The lower half of a torch coupling, fixed to the torch arm; 60 a year. Datum: robot flange centre, z up, x towards the torch.
- Robot half: V seats with slopes of 45° along x, meeting at x = 10.5, z = −3 (90° in plan) and x = −35, z = −6.5 (60°). Web underside z = −4. Hook ends at x 7.7 to 17.5, z = −14.8. Nose to x = 31, y ±25. Catch faces at x = −19.5 and 24. Rear M6 flange screws at x = −17.7, y ±17.7, on 12.6 mm bosses, heads down to z = −11.65.
- No play when locked. Slide 12 mm along x; without the screw, sink and catch.
- M6 × 30 lock screw at z = −6.5, pull 830 N, with 12.5 mm disc springs, 9 mm sleeve and O-ring.
- Arm face z = −20: M5 at x 22, −3, −19.3, y ±18.5, and at x −11, y 0; M6 at x 22, y 0; 5 mm pins at x −11.15, y ±27.
- Steady tilt 8 N m; a hand load of 150 N sideways at x = 122, z = −126. Insulating, up to 40 °C.

No play is allowed, yet the plate must slide on by hand. So it touches the robot half only on faces that close as the screw pulls: slopes, rests and floor. Elsewhere there is at least 0.5 mm of room.

- **Material:** PA12, powder-printed on its side, so that hook and wedges lie in the layers. It insulates and takes load in every direction.
- **Wedges and rests:** two Vs ride up the seats until two 1 mm rests on the hook meet the web at z = −4. The 5 mm floor then springs up 0.2 mm against the robot half's hook.
- **Front wall:** it bulges 8 mm round the lock screw, to make room for springs and sleeve. The springs drop in through a slot from above. A groove holds the O-ring, which keeps the loose screw.
- **Catches:** teeth at both ends lie 2.5 mm from the robot half's catches, and hook behind them once the plate sinks.
- **Arm joint:** countersunk heads lie at least 0.2 mm below the surface, clear of the robot half.

The model, in FreeCAD:

```python
"""Tool plate. Stays on the arm. It is lifted against the robot plate and slid home; the lock screw draws both Vs up their seats until rests and floor bear."""

import math
import FreeCAD as App
import Part
from FreeCAD import Vector

SUNK_HEAD = {5: (11.2, 3.1, 3), 6: (13.44, 3.72, 4)}  # ISO 10642
WASHER = (6.4, 12, 1.6)  # ISO 7089 M6: bore, outside, thickness
DISC = (6.2, 12.5, 0.7, 0.3)  # DIN 2093 A 12.5: bore, outside, thickness, free height of the cone
SLEEVE_D = 9  # steel sleeves for M6
PIN_D, PIN_L, PIN_ROOM = 5, 10, 0.2  # ISO 2338 m6, half in each piece, in reamed H7 holes
CLEAR = {3: 3.4, 5: 5.5, 6: 6.6}  # clearance holes
SLOT_PLAY = 0.35
SLOT_LEAD = 0.3
EDGE = 0.5  # broken edges of printed pieces
PLAY = 1  # between faces of the two plates that pass each other
SEAM = 1.5  # between the hooks and the walls: the lock screw's take-up, enough for faces that are each 0.2 off
SUNK = 0.2
FLANGE_PCD = 50
FLANGE_BOLTS = [(FLANGE_PCD / 2 * math.cos(math.radians(a)), FLANGE_PCD / 2 * math.sin(math.radians(a))) for a in range(45, 360, 90)]
FLANGE_BORE = 12.6
ADAPTER, ADAPTER_H, BULGE, CORNER_R = 64, 20, 8, 2.5
WEB = 4
FLOOR = 5
TOP_GAP = 0.7
WALL_X, HOOK_W = 19, 9.8  # each plate's wall begins here, and the other's hook lies beside it
WINDOW_R, HOOK_R = (6, 4.5), 1
REST_L = 6
NOSE_X, NOSE_Y, NOSE_LEAD = 31, 25, 3  # the robot plate's nose, in the tool plate's front wall
SLOPE = 7  # length and height of the seats' slopes
FRONT_VEE, REAR_VEE = (10.5, -3, 90), (-35, -6.5, 60)  # x of the point, z where the slope begins, angle between the flanks
HORN_X = 23
LIP_X, TONGUE_X, TONGUE_Z = -17, -26, -13  # the rear seat's mouth; the end and underside of the V in it
KEEL, KEEL_LEAD, KEEL_IN = 10.5, 5, 1.5  # half width of the keel that carries the rear V; its lead-in; depth of its stop in the hook
CATCH_T, CATCH_GAP, CATCH_PASS, CATCH_LEAD = 2.5, 2.5, 0.5, 1.2  # a tooth's thickness; the slide and drop until it catches; room over it when lifted; lead-in
LUG_Y, LUG_Z = 28.5, -8  # the front catches, on the nose's sides
SHELF_X, SHELF_Z = -26.5, -12.4  # the tool plate's shelves under the rear flange screws
LOCK_Z = -6.5
LOCK_SEAT = 40.7
COLLAR_T = 3  # the sleeve between the screw's head and the disc springs, which keeps the head clear of the wall
DISC_PRESSED, KEEPER_X, KEEPER_GROOVE = 0.14, 30.9, (8.2, 2.1)  # each disc's travel; the O-ring that keeps the loose screw, and its groove
SLIDE = 12  # from shut to the keel's stop; the plates part over its last 3
HEAD_NUT_X = -3
HEAD_NUT_PITCH = 16.3
HEAD_NUT_Y = 18.5
FRONT_NUT_X = 22
KEEL_NUT_X = -11
KEEL_SEAT = -7
HEAD_PIN_Y = 27
HOOK_X, HEEL_X, FLOOR_Z, HOOK_TOP = WALL_X - SEAM, WALL_X - SEAM - HOOK_W, FLOOR - ADAPTER_H, -WEB - PLAY
LUG_X, SILL_X = WALL_X + CATCH_T + CATCH_GAP, LIP_X - CATCH_T  # the faces that catch
PAIR_H = 2 * DISC[2] + DISC[3] - DISC_PRESSED  # two discs nested; two such pairs stand rim to rim
STACK_X = LOCK_SEAT - COLLAR_T - 2 * PAIR_H - WASHER[2]  # the face that the head's washer bears on
SIDES = (-1, 1)
HEAD_SCREWS = [(x, side * HEAD_NUT_Y) for side in SIDES for x in (FRONT_NUT_X, HEAD_NUT_X, HEAD_NUT_X - HEAD_NUT_PITCH)]
HEAD_PINS = [(HEAD_NUT_X - HEAD_NUT_PITCH / 2, side * HEAD_PIN_Y) for side in SIDES]
PIN_DEEP = PIN_L / 2 + PIN_ROOM


def outline(points, y=0):
    """A face through the corners (x, z), at y; a third number rounds that corner."""
    corners = [Vector(p[0], y, p[1]) for p in points]
    rounds = []
    for i, corner in enumerate(corners):
        if len(points[i]) == 3:
            radius = points[i][2]
            back = (corners[i - 1] - corner).normalize()
            ahead = (corners[(i + 1) % len(corners)] - corner).normalize()
            angle = back.getAngle(ahead) / 2
            start = corner + back * (radius / math.tan(angle))
            end = corner + ahead * (radius / math.tan(angle))
            middle = corner + (back + ahead).normalize() * (radius / math.sin(angle) - radius)
            rounds.append((start, middle, end))
        else:
            rounds.append((corner, None, corner))
    edges = []
    for i, (start, middle, end) in enumerate(rounds):
        edges.append(Part.LineSegment(rounds[i - 1][2], start).toShape())
        if middle is not None:
            edges.append(Part.Arc(start, middle, end).toShape())
    return Part.Face(Part.Wire(edges))


def slab(points, y0, y1):
    """A side outline (x, z), from y0 to y1."""
    return outline(points, y0).extrude(Vector(0, y1 - y0, 0))


def block(x0, x1, y0, y1, z0, z1):
    return Part.makeBox(x1 - x0, y1 - y0, z1 - z0, Vector(x0, y0, z0))


def upright_slot(d, x0, x1, z0, z1):
    """A slot across x in the middle plane, between two rounds at z0 and z1."""
    r = d / 2
    wire = Part.Wire([
        Part.LineSegment(Vector(x0, r, z0), Vector(x0, r, z1)).toShape(),
        Part.Arc(Vector(x0, r, z1), Vector(x0, 0, z1 + r), Vector(x0, -r, z1)).toShape(),
        Part.LineSegment(Vector(x0, -r, z1), Vector(x0, -r, z0)).toShape(),
        Part.Arc(Vector(x0, -r, z0), Vector(x0, 0, z0 - r), Vector(x0, r, z0)).toShape(),
    ])
    return Part.Face(wire).extrude(Vector(x1 - x0, 0, 0))


def vee(point_x, top_z, angle, seam=0):
    """A V that points to -x, with undercut flanks: a seat, or with the seam what bears in it."""
    x, z, spread = point_x + seam, top_z - seam, math.tan(math.radians(angle / 2))
    flank = [(x, 0), (x, z), (x + SLOPE, z - SLOPE), (x + SLOPE, -ADAPTER_H), (x + ADAPTER, -ADAPTER_H), (x + ADAPTER, 0)]
    wedge = outline(flank).extrude(Vector(ADAPTER, ADAPTER * spread, 0))
    return wedge.fuse(wedge.mirror(Vector(0, 0, 0), Vector(0, 1, 0))).removeSplitter()


def nose(x, y, z):
    """The robot plate's nose, or the room for it."""
    back = HOOK_X - HOOK_W / 2
    plan = [(back, -y), (x - NOSE_LEAD, -y), (x, NOSE_LEAD - y), (x, y - NOSE_LEAD), (x - NOSE_LEAD, y), (back, y), (back, -y)]
    return Part.Face(Part.makePolygon([Vector(px, py, 0) for px, py in plan])).extrude(Vector(0, 0, z))


def both_sides(x0, x1, y0, y1, z0, z1):
    """Two blocks, from x0 to x1 and from y0 to y1 each side of the middle."""
    return [block(x0, x1, y0, y1, z0, z1), block(x0, x1, -y1, -y0, z0, z1)]


half, keel_back, keel_x, side_y = ADAPTER / 2, LIP_X + SEAM, HEEL_X + KEEL_IN - SLIDE, NOSE_Y + SEAM
tooth_x, lug_x, lug_z = SILL_X - CATCH_GAP, LUG_X - CATCH_GAP, LUG_Z + CATCH_PASS
plate = slab([(-HOOK_X, -ADAPTER_H), (ADAPTER, -ADAPTER_H), (ADAPTER, -TOP_GAP), (WALL_X, -TOP_GAP), (WALL_X, FLOOR_Z), (-HEEL_X, FLOOR_Z, WINDOW_R[1]),
              (-HEEL_X, HOOK_TOP, HOOK_R), (-HOOK_X, HOOK_TOP, HOOK_R)], -half, half)

# plan with a bulged front; its corner rounds touch the sides and the bulge
bulge_r = (half**2 + BULGE**2) / (2 * BULGE)
bulge_x = half + BULGE - bulge_r
corner_y = half - CORNER_R
corner_x = bulge_x + math.sqrt((bulge_r - CORNER_R) ** 2 - corner_y**2)
touch = math.atan2(corner_y, corner_x - bulge_x)
touch_x, touch_y = bulge_x + bulge_r * math.cos(touch), bulge_r * math.sin(touch)
middle = (touch + math.pi / 2) / 2
middle_x, middle_y = corner_x + CORNER_R * math.cos(middle), corner_y + CORNER_R * math.sin(middle)
z = -ADAPTER_H
plan = Part.Wire([
    Part.LineSegment(Vector(corner_x, half, z), Vector(-half, half, z)).toShape(),
    Part.LineSegment(Vector(-half, half, z), Vector(-half, -half, z)).toShape(),
    Part.LineSegment(Vector(-half, -half, z), Vector(corner_x, -half, z)).toShape(),
    Part.Arc(Vector(corner_x, -half, z), Vector(middle_x, -middle_y, z), Vector(touch_x, -touch_y, z)).toShape(),
    Part.Arc(Vector(touch_x, -touch_y, z), Vector(half + BULGE, 0, z), Vector(touch_x, touch_y, z)).toShape(),
    Part.Arc(Vector(touch_x, touch_y, z), Vector(middle_x, middle_y, z), Vector(corner_x, half, z)).toShape(),
])
plate = plate.common(Part.Face(plan).extrude(Vector(0, 0, ADAPTER_H))).removeSplitter()

flanks, rims = [], []
for e in plate.Edges:
    c = e.CenterOfMass
    if c.x < half - CORNER_R:
        if abs(abs(c.y) - half) < 1e-5:
            flanks.append(e)
    elif min(abs(c.z + ADAPTER_H), abs(c.z + TOP_GAP)) < 1e-5:
        rims.append(e)
plate = plate.makeChamfer(EDGE, flanks + rims)

front_vee = vee(*FRONT_VEE, SEAM).common(block(HORN_X, ADAPTER, -half, half, -ADAPTER_H, 0))
plate = plate.cut(nose(NOSE_X + SEAM, NOSE_Y + PLAY, FLOOR_Z).cut(front_vee))
way = [(WALL_X, FLOOR_Z), (WALL_X, lug_z + CATCH_LEAD), (WALL_X + CATCH_LEAD, lug_z), (lug_x, lug_z), (lug_x, lug_z + CATCH_GAP + PLAY),
       (LUG_X + CATCH_T + SEAM, lug_z + CATCH_GAP + PLAY), (LUG_X + CATCH_T + SEAM, FLOOR_Z)]
plate = plate.cut([slab(way, NOSE_Y, LUG_Y + PLAY), slab(way, -LUG_Y - PLAY, -NOSE_Y)])  # ways for the front catches, each under a tooth
# the hook is hollowed for the rear flange screws
plate = plate.cut(both_sides(-WALL_X, FLANGE_BOLTS[1][0] + FLANGE_BORE / 2 + SEAM, KEEL, side_y, SHELF_Z, 0))
# rests on the hook's two ends
plate = plate.fuse(both_sides(HOOK_R - HOOK_X, HOOK_R - HOOK_X + REST_L, side_y, half - PLAY, HOOK_TOP, HOOK_TOP + PLAY)).removeSplitter()
plate = plate.cut(block(-WALL_X, keel_back, -KEEL - PLAY, KEEL + PLAY, -ADAPTER_H, 0))  # room for the rear seat
# shelves for the rear arm screws
plate = plate.fuse(both_sides(SHELF_X, -HOOK_X, KEEL + PLAY, side_y - PLAY, -ADAPTER_H, SHELF_Z)).removeSplitter()
keel = slab([(keel_back, FLOOR_Z), (keel_x, FLOOR_Z), (keel_x, HOOK_TOP - KEEL_LEAD), (keel_x - KEEL_LEAD, HOOK_TOP), (keel_back, HOOK_TOP)], -KEEL, KEEL)
plate = plate.fuse(keel).removeSplitter()
notch = [(tooth_x, TONGUE_Z), (tooth_x, TONGUE_Z + CATCH_GAP), (tooth_x + CATCH_T, TONGUE_Z + CATCH_GAP, HOOK_R), (tooth_x + CATCH_T + CATCH_GAP, TONGUE_Z)]
tongue = [(keel_back, HOOK_TOP), (TONGUE_X + CATCH_LEAD, HOOK_TOP), (TONGUE_X, HOOK_TOP - CATCH_LEAD), (TONGUE_X, TONGUE_Z), *notch, (keel_back, TONGUE_Z)]
plate = plate.fuse(vee(*REAR_VEE, SEAM).common(slab(tongue, -KEEL, KEEL))).removeSplitter()  # rear V, notched for the sill

along_x = Vector(1, 0, 0)
plate = plate.cut(Part.makeCylinder(CLEAR[6] / 2, half + BULGE - WALL_X, Vector(WALL_X, 0, LOCK_Z), along_x))
plate = plate.cut(Part.makeCylinder((SLEEVE_D + SLOT_PLAY) / 2, half + BULGE - STACK_X + 1, Vector(STACK_X, 0, LOCK_Z), along_x))
free_stack = WASHER[2] + 2 * (PAIR_H + DISC_PRESSED)  # washer and disc springs drop in from above
plate = plate.cut(upright_slot(DISC[1] + SLOT_PLAY, STACK_X, STACK_X + free_stack + SLOT_LEAD, LOCK_Z, 0))
plate = plate.cut(Part.makeCylinder(KEEPER_GROOVE[0] / 2, KEEPER_GROOVE[1], Vector(KEEPER_X - KEEPER_GROOVE[1] / 2, 0, LOCK_Z), along_x))

for thread, z, spots in ((5, FLOOR_Z, HEAD_SCREWS), (6, FLOOR_Z, [(FRONT_NUT_X, 0)]), (5, KEEL_SEAT, [(KEEL_NUT_X, 0)])):
    hole_r, head_r = CLEAR[thread] / 2, SUNK_HEAD[thread][0] / 2 + SUNK
    sink = head_r - hole_r  # 90 degree countersink
    for x, y in spots:
        plate = plate.cut([
            Part.makeCylinder(hole_r, ADAPTER_H, Vector(x, y, z - ADAPTER_H)),
            Part.makeCone(hole_r, head_r, sink, Vector(x, y, z - sink)),
            Part.makeCylinder(head_r, -FLOOR_Z, Vector(x, y, z)),
        ])

# Reamed holes for the dowel pins, each with its lead-in.
for x, y in HEAD_PINS:
    plate = plate.cut([
        Part.makeCylinder(PIN_D / 2, PIN_DEEP, Vector(x, y, -ADAPTER_H)),
        Part.makeCone(PIN_D / 2 + SLOT_LEAD, PIN_D / 2, SLOT_LEAD, Vector(x, y, -ADAPTER_H)),
    ])

result = plate.removeSplitter()
Part.show(result)
```
